Behind the facing board on a kiosk's front we need a layer that holds it off the steel skin, so that a light strip can glow round its edge. The board is 380 mm wide with 55 mm lower corners. Positions are x from its centre line and height above its foot. The skin ends at 1000.

The strip is 11 mm thick and runs up both sides and round the foot, with its inner edge 7.5 mm inside the board's. Its cable leaves the skin at (165, 530) and must get out to the right.

Cable bushings stand 2 mm proud of the skin: 36 mm across at (95, 828), (−48, 807) and (−138, 910); 26 mm across at (0, 949) and at the strip's cable.

Screws pass through: M5 at (±55, 979); 4.2 mm at x ±150, heights 90, 390 and 690; M4 beside the three large bushings, ±45, ±32 and ±32 in x. One per kiosk, 100 a year.

The layer is glued to the board and clamped against the skin, so it needs even thickness more than strength. Plywood routes quickly with all its holes in one set-up, glues well to a board and needs no tool at 100 a year. Varnish seals it.

It is 12 mm thick, which leaves 1 mm over the 11 mm strip. Its edge lies 8 mm inside the board's, 0.5 mm clear of the strip, so it is 364 mm wide with 47 mm lower corners. It ends square with the skin at 1000 mm.

The bushings get 38 and 28 mm holes, 1 mm clear all round; otherwise their flanges would hold the layer off the skin. At the strip's cable the 28 mm room becomes a slot that opens to the right edge. Screw holes are 4.5 mm, and 5.5 mm for the M5 bolts.

The model, in CadQuery:

```python
"""Column spacer, flat, with the skin at z = 0. Heights run along y from the ground: the board's foot is at y = 170."""

import cadquery as cq

SHEET = 1.52  # 16 gauge skins
TUBE = 38.1
CLEAR = {2: 2.4, 2.5: 2.9, 3: 3.4, 4: 4.5, 5: 5.5, 6: 6.6, 8: 9}
SILL_Z = 1170
WORKTOP_Z = SILL_Z - SHEET
COLUMN_WIDTH = 380
COLUMN_Z = (170, 1385)
COLUMN_R = 55
SPACER_THICK = 12
SPACER_INSET = 8
COLUMN_SCREWS = [(x, z) for x in (-150, 150) for z in (260, 560, 860)]
SILL_BOLTS = [(x, WORKTOP_Z - TUBE / 2) for x in (-55, 55)]
POD_CABLE_Z = 1119
PAYMENT = {"Card reader": (95, 998, 45), "Card terminal": (-48, 977, 32), "Contactless reader": (-138, 1080, 32)}  # x, z, half span of the screws
PAYMENT_ROOM = 38
LIGHT_FEED, BUSHING_ROOM = (165, 700), 28

PAYMENT_SCREWS = [(x + s * half, z) for x, z, half in PAYMENT.values() for s in (-1, 1)]

width = COLUMN_WIDTH - 2 * SPACER_INSET
low = COLUMN_Z[0] + SPACER_INSET

light_notch = (
    cq.Workplane("XY", origin=(LIGHT_FEED[0] - BUSHING_ROOM / 2, LIGHT_FEED[1] - BUSHING_ROOM / 2, 0))
    .box(COLUMN_WIDTH - LIGHT_FEED[0] + BUSHING_ROOM / 2, BUSHING_ROOM, SPACER_THICK, centered=False)
    .edges("|Z")
    .fillet(10)
)

board = (
    cq.Workplane("XY", origin=(-width / 2, low, 0))
    .box(width, SILL_Z - low, SPACER_THICK, centered=False)
    .edges("|Z")
    .edges("<Y")
    .fillet(COLUMN_R - SPACER_INSET)
    .cut(light_notch)
    .faces(">Z")
    .workplane(origin=(0, 0, SPACER_THICK))
    # Screw and cable holes that pass through skin, spacer and fascia alike.
    .pushPoints(PAYMENT_SCREWS)
    .hole(CLEAR[4])
    .pushPoints([p[:2] for p in PAYMENT.values()])
    .hole(PAYMENT_ROOM)
    .pushPoints([(0, POD_CABLE_Z)])
    .hole(BUSHING_ROOM)
    .pushPoints(SILL_BOLTS)
    .hole(CLEAR[5])
    .pushPoints(COLUMN_SCREWS)
    .hole(CLEAR[4])
)

result = board
```
